The drive head of a chip conveyor has a bearing pocket outside each casing wall. At the back, a removable sheet cover spans the casing and both pockets. This part closes the pocket behind that sheet and gives it a firm fixing.

Heights are from the hood's lower edge:

- Casing wall: 5 mm steel, its rear edge upright and in the plane on which the sheet lies.
- The pocket's outer side is a sheet cover, 62 mm from the wall's outside.
- The back is upright up to 397 mm. Above that the sheet folds away forward.
- The sheet is 3 mm thick. It has 10 mm holes for M8 x 12 screws, 31 mm from the wall, at 40 and 340 mm.
- The screws are undone for service, and nobody can reach behind to hold a nut.
- Coolant spray inside, a workshop outside.
- Needed: 120 a year, for left and right.

The wall's edge is only 5 mm thick, too thin for an M8 thread, and the screws sit 31 mm outside it anyway. A flat strip welded to the wall provides the threads and closes the pocket at once.

It is laser-cut from S235 plate and 62 mm wide, so it reaches from the wall to the side cover and leaves no slot between them. At 8 mm thick it gives the M8 screws one diameter of thread. They reach 9 mm behind the sheet and so use all of it. That makes nuts unnecessary where no hand can hold them.

The strip is 380 mm high. It backs the sheet past both screws and ends 17 mm below the fold, clear of the bend. The two threads lie on its centre line and are tapped after welding. The shape is symmetrical, so left and right are the same piece.

The model, in build123d:

```python
"""Back filler."""

from build123d import *

HALF = 390
HOOD_HALF = 455
COVER_T = 3
POCKET_X = HOOD_HALF - COVER_T
FILLER_H, FILLER_T, FILLER_HOLES = 380, 8, (40, 340)
COVER_SCREW = 8


def holes(points, d):
    """Round holes in the open sketch."""
    with Locations(*points):
        Circle(d / 2, mode=Mode.SUBTRACT)


with BuildPart() as filler:
    with BuildSketch(Plane.XZ):
        Rectangle(POCKET_X - HALF, FILLER_H, align=(Align.CENTER, Align.MIN))
        holes([(0, z) for z in FILLER_HOLES], COVER_SCREW)
    extrude(amount=FILLER_T)

result = filler.part
```
